Wanted is the blade of a two-bladed drone propeller that turns anticlockwise seen from above: the pair must lift 62 N at 3,000 rpm with 2 N m, and 145 N at 4,600 rpm. It folds 95 degrees either way about an 8 mm bolt, 39 mm from the shaft, in an 8 mm gap between two plates 30 mm wide; the gap also holds two 0.8 mm washers and a 12 x 2.5 mm O-ring that presses them, and 6 mm spacers stand 19 mm inboard of the bolt, 9 mm to each side. Tips must stay within 400 mm of the shaft; pesticide spray and grit hit the blades, farmers replace them often, and 18,000 are needed a year.

Blades wear and get broken, so they must be cheap: glass-filled nylon, moulded with its twist and gated at the root.

The tip reaches 381 mm from the shaft. The chord is widest, 68 mm, at 90 mm from the bolt, where the pitch is 16.5 degrees; toward the tip it falls to 6.5.

At 79 g, with its centre of mass 170 mm from the shaft, the blade pulls 3.1 kN at 4,600 rpm. So the root is solid, 30 mm wide and 6.2 mm thick, which leaves 0.2 mm of play beside the washers. Across the bolt hole the pull gives about 25 MPa on average. The bolt presses on the hole with 62 MPa, the point to watch in fatigue tests.

A flat oval neck leads from root to aerofoil. The blade arches slightly upward, so the pull counters part of the bending from lift. A groove in the root's top holds the O-ring, which keeps the fold from flopping.

The model, in FreeCAD:

```python
"""Blade CCW. The origin lies on the bolt's axis, 39 mm from the shaft, at half the root's thickness; x runs toward the tip, z up."""

import math
import FreeCAD as App
import Part
from FreeCAD import Vector

HUB_GAP = 8
BLADE_BOLT = 8
ROOT_D, ROOT_T, ROOT_LONG, ROOT_BLEND = 30, 6.2, 15, 16  # as thick as can be moulded solid
BLADE_EDGE, BLADE_CAMBER = 0.9, 0.03
SHIM_T = 0.8
BLADE_RING_FITTED = 2
ROOT_PLAY = HUB_GAP - ROOT_T - 2 * SHIM_T
BLADE_ROWS = [(12, 14.5, 29, 0, 5.9, 0, 1), (30, 15.5, 33, 8, 6.1, 2, 0.75), (55, 21, 51, 15, 6, 5, 0.15), (90, 26, 68, 16.5, 5.4, 7, 0), (130, 26, 66, 14, 4.6, 6.8, 0),
              (175, 23, 58, 11.5, 4, 5.6, 0), (220, 20, 50, 9.5, 3.4, 4.4, 0), (265, 16, 41, 8, 2.8, 3.2, 0), (305, 11, 32, 7, 2.3, 2.1, 0), (328, 6, 24, 6.5, 2, 1.4, 0), (342, -1, 13, 6.5, 1.6, 1, 0)]
Z = Vector(0, 0, 1)


def tan(degrees):
    return math.tan(math.radians(degrees))


def cos(degrees):
    return math.cos(math.radians(degrees))


def sin(degrees):
    return math.sin(math.radians(degrees))


def both_sides(points):
    """The outline whose half on +y is given."""
    return [*points, *[(x, -y) for x, y in reversed(points) if y]]


def cone(d, at, length, axis=Z, draft=0):
    """A round that narrows by draft along its axis."""
    return Part.makeCone(d / 2, d / 2 - length * tan(draft), length, at, axis) if draft else Part.makeCylinder(d / 2, length, at, axis)


def turned(profile):
    """A profile of (diameter, height) revolved about the z axis."""
    points = [Vector(d / 2, 0, h) for d, h in profile]
    return Part.Face(Part.makePolygon(points + points[:1])).revolve(Vector(0, 0, 0), Z, 360)


def blade_point(row, along, side):
    """A point of a blade's section: along the chord from 0 to 1, on its back (1), its face (-1) or between them."""
    x, lead, chord, pitch, thick, z, full = row
    foil, oval = (thick - BLADE_EDGE / 3) * 1.3 * (1 - along), (thick - BLADE_EDGE / 2) * math.sqrt((1 - along) * (1 + (2 * along - 1) ** 2))
    half = (foil + (oval - foil) * full) * math.sqrt(along) + BLADE_EDGE / 2 * along
    u, v = chord * along, side * half + 4 * BLADE_CAMBER * (1 - full) * chord * along * (1 - along)
    return Vector(x, lead - u * cos(pitch) - v * sin(pitch), z - u * sin(pitch) + v * cos(pitch))


def blade_section(row):
    spots = [(sin(7 * k) / sin(70)) ** 2 for k in range(11)]
    # the last spot is the trailing edge, at the chord's full length
    spots[-1] = 1.0
    points = [*[blade_point(row, s, 1) for s in spots[:0:-1]], *[blade_point(row, s, -1) for s in spots]]
    curve = Part.BSplineCurve()
    curve.interpolate(Points=points, Parameters=[float(k) for k in range(len(points))])
    return Part.Wire([curve.toShape(), Part.makeLine(points[-1], points[0])])


def root_section(x, wide=1, thick=1):
    """The root's section, or a part of its width and thickness where it runs out into the neck."""
    half, high = wide * ROOT_D / 2, thick * ROOT_T / 2
    top = half - high * tan(2)
    points = [Vector(x, y, z) for y, z in both_sides([(half, 0), (top, high), (-top, high), (-half, 0)])]
    return Part.makePolygon(points + points[:1])


part = cone(ROOT_D, Vector(0, 0, 0), ROOT_T / 2, Z, 2).fuse(cone(ROOT_D, Vector(0, 0, 0), ROOT_T / 2, -Z, 2))
root = Part.makeLoft([root_section(0), root_section(ROOT_LONG), root_section(ROOT_LONG + ROOT_BLEND, 0.7, 0.3)], True, True)
part = part.fuse(root).removeSplitter()
blade = Part.makeLoft([blade_section(row) for row in BLADE_ROWS], True, False, False, 8)
part = part.fuse(blade).removeSplitter()
part = part.cut(cone(BLADE_BOLT + 0.2, Vector(0, 0, -ROOT_T), 2 * ROOT_T))
floor = ROOT_T / 2 + ROOT_PLAY - BLADE_RING_FITTED
part = part.cut(turned([(11.5, ROOT_T / 2), (12, floor), (17.5, floor), (18, ROOT_T / 2)]))  # the O-ring's groove

result = part.removeSplitter()
Part.show(result)
```
